The last intermediate gear of a micro servo passes the torque on to the output wheel. Heights are measured from the top of the gear below it on the same pin.
- Pin: 1.1 mm steel, held at both ends.
- Driven by an 8-tooth pinion, module 0.35, shift +0.3, tip 3.7 mm, at 6 mm centres, from −0.3 to 2.3 mm. Reduction 3.375.
- Drives the output wheel on that same axis: 26 teeth, module 0.35, shift −0.1, tip 9.66 mm, from 2.35 to 5.95 mm. Reduction 3.25.
- Ceiling at 6.15 mm. Room round the pin: 9.88 mm up to 2.85 mm, 3.9 mm above that.
- Worst case: output jammed with 0.2 N m, 44 N on the teeth.
- Mass matters, as the whole servo may weigh 9 g.
- Yearly need: 300,000.

Forty-four newtons on module 0.35 teeth is the hard part. Metal would carry it easily but costs mass, so the gear is moulded in nylon with 30% glass. Root stress in the small pinion is estimated at 82 MPa over the output wheel's 3.6 mm face, which leaves a modest margin. If the servo is abused, these teeth or the output's are the first in the train to go.

The ratios set 27 teeth on the wheel and 8 on the pinion. A shift of −0.63 brings the wheel to 9.56 mm, inside its room, and suits the 6 mm centres. The pinion takes +0.25 for thicker roots, and its 3.68 mm tip circle clears the narrow room above.

The wheel's face is 2 mm, so it passes 0.3 mm under the output wheel. The pinion runs on to a total height of 6 mm and covers the output's full face. A 1.14 mm bore runs straight on the polished pin along the whole height, which keeps tilt small. Three gates sit in wells on the underside.

The part in build123d (millimetres):

```python
"""Third gear. Its underside is z = 0, which lies 0.05 mm above the top of the gear below, the brief's datum."""

import math
from collections import namedtuple
from build123d import *

LEAD_IN = 0.3
FLOAT = 0.05
BORE_PLAY = 0.04
Teeth = namedtuple("Teeth", "module count shift tip_d root_d root_r")
PRESSURE_ANGLE, BACKLASH = 20, 0.1  # backlash in modules
WHEEL_3 = Teeth(0.35, 27, -0.63, 9.56, 8.18, 0.25)
PINION_3 = Teeth(0.35, 8, 0.25, 3.68, 2.24, 0.19)
FACE_3 = 2
GEAR_3_H = 6
GATES, GATE_R, WELL_D, WELL_DEPTH = 3, 2.3, 1.1, 0.3  # wells that sink the gates' stubs under a wheel's face
PIN_D = 1.1
ON_BASE = (Align.CENTER, Align.CENTER, Align.MIN)


def level(z):
    return Plane.XY.offset(z)


def polar(r, degrees):
    return r * math.cos(math.radians(degrees)), r * math.sin(math.radians(degrees))


def teeth(gear, phase=0):
    """Involute teeth that run into their root circle by tangent fillets; the middle of one tooth lies at the angle phase."""
    pressure, pitch = math.radians(PRESSURE_ANGLE), 360 / gear.count
    base = gear.module * gear.count / 2 * math.cos(pressure)
    root, tip = gear.root_d / 2, gear.tip_d / 2
    thickness = math.pi / 2 + 2 * gear.shift * math.tan(pressure) - BACKLASH / 2
    at_base = thickness / gear.count + math.tan(pressure) - pressure

    def half(r):
        angle = math.acos(min(base / r, 1))
        return math.degrees(at_base - math.tan(angle) + angle)

    # The fillet meets the flank at the radius foot; under the base circle the flank is radial
    centre = root + gear.root_r
    foot = math.sqrt(centre**2 - gear.root_r**2)
    if foot > base:
        foot = math.hypot(base, math.sqrt(centre**2 - base**2) - gear.root_r)
    toe = half(foot) + math.degrees(math.acos((centre**2 + foot**2 - gear.root_r**2) / (2 * centre * foot)))

    start = max(base, foot)
    radii = [start + (tip - start) * k for k in (0, 0.15, 0.4, 0.7, 1)]
    with BuildLine() as tooth:
        for side in (-1, 1):
            Spline([polar(r, side * half(r)) for r in radii])
            if start > foot:
                Line(polar(foot, side * half(foot)), polar(start, side * half(foot)))
            TangentArc(polar(root, side * toe), polar(foot, side * half(foot)), tangent=polar(1, side * (toe - 90)))
        ThreePointArc(polar(tip, -half(tip)), polar(tip, 0), polar(tip, half(tip)))
        ThreePointArc(polar(root, toe), polar(root, pitch / 2), polar(root, pitch - toe))
    with BuildSketch() as outline:
        make_face([edge.rotate(Axis.Z, phase + k * pitch) for k in range(gear.count) for edge in tooth.edges()])
    return outline.sketch


def gap_first(gear):
    """The phase that turns a gap toward -X, where the output wheel's axis lies."""
    return 180 + 180 / gear.count


wheel = teeth(WHEEL_3, gap_first(WHEEL_3))
face = FACE_3
pinion = teeth(PINION_3, gap_first(PINION_3))
height = GEAR_3_H
shaft_d = PIN_D

with BuildPart() as gear:
    extrude(wheel, amount=face)
    extrude(level(face) * pinion, amount=height - face)
    with Locations(Rot(180, 0, 0)):
        CounterSinkHole((shaft_d + BORE_PLAY) / 2, (shaft_d + BORE_PLAY + LEAD_IN) / 2, height, 60)
    with PolarLocations(GATE_R, GATES):
        Cone(WELL_D / 2, WELL_D / 2 - FLOAT, WELL_DEPTH, align=ON_BASE, mode=Mode.SUBTRACT)

result = gear.part
```
